An interlock lever in a wafer handler carries a vane, and a slot sensor watches it to permit or stop the drive. Design the sensor's support.

Datum: the lever's pivot axis; x to the right, z up, y to the rear from the vane's mid-plane.

- Wall: its face at x 10 looks right and ends below at z −73. M3 threads at z −65.5, y −2 and 14.
- Sensor: the seat's centre is 47.5 mm from the pivot, on a line 50° below the horizontal to the right. The seat is square to this line and faces the pivot. M2 screws through the sensor's 3 mm foot at y 9.3 and 14.6; body from y −6.5 to 17.5, 7 mm wide.
- Vane: 2 mm thick in a 5 mm slot. On its lever it can be set by 1 mm each way.
- Room: a lift moves beyond x 57.
- Static load of a few grams; clean air at 20 to 25 °C.
- 60 a year.

The sensor must look up at the pivot from a vertical wall. One 50° bend in a strip of sheet does that: a foot on the wall, and a shelf that climbs at 40° to the horizontal, square to the sensor's line. The sheet is 2 mm 5052, laser-cut, bent and anodised.

- **Width.** 26 mm backs the sensor's 24 mm body over its full length.
- **Threads.** The shelf is tapped M2. Its 2 mm hold five pitches, enough for a sensor of a few grams.
- **Foot.** The two 3.4 mm holes lie about 8 mm from the bend, far enough to be cut in the flat sheet. The shelf slopes up and away, so a key reaches the screws from the right.
- **Setting.** The holes allow 0.2 mm of shift. The vane's own 1 mm of setting takes that up, so the bracket needs no slots. Sideways the vane has (5 − 2) / 2 = 1.5 mm on each side.

CAD program (build123d, mm):

```python
"""Lever bracket, drawn where it stands in the machine: the lever's pivot axis is at x -126, z 123, and the vane's mid-plane at y 48."""

from collections import namedtuple
from math import cos, radians, sin, tan
from build123d import *

UP = (0, 0, 1)
RIGHT = (1, 0, 0)
LEFT = (-1, 0, 0)
BACK = (0, 1, 0)
FRONT = (0, -1, 0)
CUT = Mode.SUBTRACT


def polar(radius, angle, *height):
    return (radius * cos(radians(angle)), radius * sin(radians(angle)), *height)


Screws = namedtuple("Screws", "standard d length way seats sunk washer split", defaults=[0, False, 0])
CAP = "ISO4762"
PAN = "ISO7045"
FLAT = "ISO10642"
PITCH = {2: 0.4, 2.5: 0.45, 3: 0.5, 4: 0.7, 5: 0.8, 6: 1}
CLEARANCE = {2: 2.4, 2.5: 2.9, 3: 3.4, 4: 4.5, 5: 5.5, 6: 6.6}
COUNTERBORE = {2.5: 5, 3: 6.5, 4: 8, 5: 9.5, 6: 11}
STATIONS = (250, 10, 130)
SHELF_FRONT = -50
LEVER_WALL_X = (-140, -116)
FORK_Y = (39, 64.5)
LEVER_PIVOT = (-126, 123)
LEVER_Y = (FORK_Y[0] + 0.1, 47)
BEAM_ANGLE = -50
VANE_RADII = (31, 39)
VANE_THICK = 2
LIFT_FLAG_Y = 126
CORE_FACE = 18
BLOCK_HIGH = 15
SPACER_X = (CORE_FACE + BLOCK_HIGH, 39)
CARRIAGE_HALF = 24
FLAG_THICK = 1
FLAG_FINGER = (5.5, 170, 2.5)
FLAG_WAY, FLAG_BEND, FLAG_LEG = Vector(polar(1, -STATIONS[0])), Vector(80, 33), 15
FLAG_LINE = [*[(x, CARRIAGE_HALF + FLAG_THICK / 2) for x in (SPACER_X[1], 50)], FLAG_BEND, FLAG_BEND + FLAG_WAY * FLAG_LEG]
FINGER_AT = (FLAG_LINE[-1] - FLAG_WAY * FLAG_FINGER[0] / 2).rotate(Axis.Z, STATIONS[0])
SENSOR_SCREW = Screws(PAN, 2, 5, LEFT, [(3, 0, z) for z in (9.3, 14.6)])
BRACKET_THICK = 2
SENSOR_PLATE_Z = (129.5, 131.5)
STATION_PLATE_Y = (-71.5, -68.5)
SENSOR_BLOCK = ((-113, -103), (92, 136), (0, 16))
LEVER_SENSOR_SEAT = Vector(LEVER_PIVOT) + polar(VANE_RADII[1] + 8.5, BEAM_ANGLE)  # its prongs point at the pivot
LEVER_SHELF, LEVER_BEND_X = LEVER_SENSOR_SEAT + polar(BRACKET_THICK / 2, BEAM_ANGLE), LEVER_WALL_X[1] + BRACKET_THICK / 2
LEVER_BRACKET = [(LEVER_BEND_X, 52), (LEVER_BEND_X, LEVER_SHELF.Y + (LEVER_SHELF.X - LEVER_BEND_X) / tan(radians(BEAM_ANGLE))), LEVER_SHELF + polar(6, BEAM_ANGLE + 90)]
LEVER_BRACKET_Y, LEVER_BRACKET_SCREWS = (41, 67), Screws(CAP, 3, 8, LEFT, [(LEVER_WALL_X[1] + BRACKET_THICK, y, 57.5) for y in (46, 62)])
SENSORS = {"dwell": ((-126.5, SHELF_FRONT, 37.5), BACK, UP), "station": ((-10, STATION_PLATE_Y[1], 14), BACK, UP), "arm": ((FINGER_AT.X, FINGER_AT.Y, SENSOR_PLATE_Z[1]), UP, FRONT),
           "lever": ((LEVER_SENSOR_SEAT.X, LEVER_Y[1] + VANE_THICK / 2, LEVER_SENSOR_SEAT.Y), Vector(LEFT).rotate(Axis.Y, -BEAM_ANGLE), BACK),
           "lift": ((SENSOR_BLOCK[0][1], LIFT_FLAG_Y, 7), RIGHT, FRONT)}


def facing(at, way, across=None):
    return Plane(at, x_dir=across, z_dir=way).location


def outline(corners):
    """A polygon; a third number rounds that corner."""
    with BuildSketch() as sketch:
        with BuildLine():
            Polyline([c[:2] for c in corners], close=True)
        make_face()
        for x, y, radius in (c for c in corners if len(c) == 3):
            fillet(sketch.vertices().sort_by_distance((x, y, 0))[0], radius)
    return sketch.sketch


def prism(shape, span, axis="z", mode=Mode.ADD):
    """Extrudes corners or a sketch, drawn in (x, y), (x, z) or (y, z), over a span of the third axis."""
    plane, way = {"z": (Plane.XY, UP), "y": (Plane.XZ, BACK), "x": (Plane.YZ, RIGHT)}[axis]
    sketch = outline(shape) if isinstance(shape, list) else shape
    extrude(Pos(Vector(way) * span[0]) * (plane * sketch), span[1] - span[0], dir=way, mode=mode)


def rounds(starts, way, d, length, mode=Mode.ADD):
    with Locations(*[Plane(start, z_dir=way) for start in starts]):
        Cylinder(d / 2, length, align=(Align.CENTER, Align.CENTER, Align.MIN), mode=mode)


def drill(starts, way, d, depth):
    rounds(starts, way, d, depth, CUT)


def folded(line, thick):
    """The section of a bent sheet round its middle line; the inside radius is one thickness."""
    with BuildSketch() as sketch:
        with BuildLine():
            FilletPolyline(line, radius=1.5 * thick)
        trace(line_width=thick)
    return sketch.sketch


def moved(screws, place):
    return screws._replace(way=tuple(direction(place, screws.way)), seats=[tuple((place * Pos(s)).position) for s in screws.seats])


def direction(place, way):
    return (place * Pos(way)).position - place.position


def clear(*sets):
    """Clearance holes, with their counterbores or countersinks."""
    for s in sets:
        drill(s.seats, s.way, CLEARANCE[s.d], s.length)
        if s.sunk:
            drill(s.seats, -Vector(s.way), COUNTERBORE[s.d], s.sunk)
        if s.standard == FLAT:
            with Locations(*[Plane(seat, z_dir=s.way) for seat in s.seats]):
                Cone(1.12 * s.d, s.d / 2, 0.62 * s.d, align=(Align.CENTER, Align.CENTER, Align.MIN), mode=CUT)


def tap(*sets, through=0):
    """Tapped holes: the thread runs 1.5 pitches past the screw's tip, and the drill 3 more."""
    for s in sets:
        drill(s.seats, s.way, s.d, s.length + 1.5 * PITCH[s.d] + through)
        if not through:
            drill(s.seats, s.way, s.d - PITCH[s.d], s.length + 4.5 * PITCH[s.d])


SENSOR_SCREWS = {name: moved(SENSOR_SCREW, facing(seat, along, out)) for name, (seat, out, along) in SENSORS.items()}

with BuildPart() as p:
    prism(folded(LEVER_BRACKET, BRACKET_THICK), LEVER_BRACKET_Y, "y")
    clear(LEVER_BRACKET_SCREWS)
    tap(SENSOR_SCREWS["lever"], through=1)

result = p.part
```
